An air cylinder swings between a pair of these brackets and works the jaw of a gripper through a toggle. Each bracket holds two axes at a fixed distance.

Origin is the cylinder's swivel axis, x toward the jaw, y up. The cylinder turns on a 12 mm shoulder pin here. The toggle's crank turns on a hardened 12 mm pin at (104, 27.5); the pin spans both brackets and must not turn or creep in them. The bracket stands on a flat plate at y = -42.5, with M6 screws from below at x = -8 and 42. The plate ends at x = 58.

The cylinder pulls or pushes with up to 1.2 kN in all. If the jaw jams just before the toggle straightens, the crank's pin may load each bracket with 3 kN in any direction. Two gripper jaws, two brackets each: 240 a year.

The distance between the two axes sets where the toggle passes centre, so both holes belong in one piece. I cut it by laser from 12 mm 6061-T6, with 1 mm to spare under the foot, and ream both holes afterwards. Then I mill the foot square to the faces, 42.5 mm below the swivel's axis. As cut, that edge can lean 0.2 mm across the thickness, and the holes would tilt with it: the shoulder pin has only 0.03 mm of play and would bind, and the crank's pin would not line up in both brackets.

The swivel hole is 12.03 mm, so the shoulder pin turns freely. The crank's hole is 11.98 mm and grips its pin, and the wear stays between pin and crank. The thickness gives the swivel pin a full diameter of bearing length and lets M6 threads, 16 mm deep, go up into the foot from below.

The foot is 76 mm long, so both screws stand well inside it. From there a nose reaches past the plate's end to the crank's axis, with a 12 mm radius underneath where it leaves the foot. That is the weak section: 28 mm deep and up to 40 mm from the pin. A jam gives 3,000 x 40 / (12 x 28² / 6) = 77 MPa, well below yield.

The part in FreeCAD (millimetres):

```python
"""Trunnion bracket."""

import FreeCAD as App
import Part
from FreeCAD import Vector
from math import acos, atan2, cos, degrees, hypot, radians, sin


def polar(radius, angle, about=(0, 0)):
    return Vector(about[0] + radius * cos(radians(angle)), about[1] + radius * sin(radians(angle)), 0)


METRIC = {3: (5.5, 3, 2.5, 0.5, 3.4), 4: (7, 4, 3, 0.7, 4.5), 5: (8.5, 5, 4, 0.8, 5.5), 6: (10, 6, 5, 1, 6.6), 8: (13, 8, 6, 1.25, 9),
          10: (16, 10, 8, 1.5, 11), 12: (18, 12, 10, 1.75, 13.5), 16: (24, 16, 14, 2, 17.5)}
DOWEL_PRESS, DOWEL_PLAY = 0.02, 0.03  # of a pin in its tight and in its easy hole
JAW_LEDGE = (95, 12)
TRUNNION = 102
CYLINDER_Z = 66.5
CYLINDER_PLATE_T = 12
TRUNNION_T = 12
TRUNNION_BOLTS = (-8, 42)
TRUNNION_PIN = (12, TRUNNION_T + 1.3, 10, 11, 18)  # shoulder and its length, thread and its length, head
CRANK_PIVOT = (-2, 94)
CRANK_PIN = (12, 80)


def frame(origin, z_dir=(0, 0, 1)):
    return App.Placement(Vector(*origin), App.Rotation(Vector(0, 0, 1), Vector(*z_dir)))


def outline(*discs):
    """A face whose edge runs anticlockwise round discs (x, y, radius); 0 is a corner, a negative radius a hollow."""
    runs, edges = [], []
    for a, b in zip(discs, discs[1:] + discs[:1]):
        normal = degrees(atan2(b[1] - a[1], b[0] - a[0]) - acos((a[2] - b[2]) / hypot(b[0] - a[0], b[1] - a[1])))
        runs.append((polar(a[2], normal, a), polar(b[2], normal, b), normal))
    for disc, before, after in zip(discs, runs[-1:] + runs, runs):
        if disc[2]:
            sweep = (after[2] - before[2]) % 360 - 360 * (disc[2] < 0)
            edges.append(Part.Arc(before[1], polar(disc[2], before[2] + sweep / 2, disc), after[0]).toShape())
        edges.append(Part.LineSegment(after[0], after[1]).toShape())
    return Part.Face(Part.Wire(edges))


def bored(shape, places, diameter, depth=None):
    """Plain holes down the z of each place: right through, or to a depth."""
    for place in places:
        drill = Part.makeCylinder(diameter / 2, depth or 400, Vector(0, 0, -(depth or 200)))
        shape = shape.cut(drill.transformed(place.toMatrix()))
    return shape


def tapped(shape, places, thread, depth):
    """Blind tapped holes down the z of each place, with the tap drill's run-out."""
    pitch = METRIC[thread][3]
    shape = bored(shape, places, thread, depth)
    return bored(shape, places, round(thread - pitch + 0.01, 1), depth + 3 * pitch)


TRUNNION_DROP = CYLINDER_Z - JAW_LEDGE[1] - CYLINDER_PLATE_T

pivot = (TRUNNION - CRANK_PIVOT[0], CRANK_PIVOT[1] - CYLINDER_Z)
profile = outline((-22, -TRUNNION_DROP, 0), (54, -TRUNNION_DROP, 0), (74, -6, -12), (*pivot, 12), (-18, 14, 4))
bracket = profile.extrude(Vector(0, 0, TRUNNION_T))
bracket = bored(bracket, [frame((0, 0, 0))], TRUNNION_PIN[0] + DOWEL_PLAY)
bracket = bored(bracket, [frame((*pivot, 0))], CRANK_PIN[0] - DOWEL_PRESS)
bracket = tapped(bracket, [frame((x, -TRUNNION_DROP, TRUNNION_T / 2), (0, -1, 0)) for x in TRUNNION_BOLTS], 6, 16)

result = bracket
Part.show(result)
```
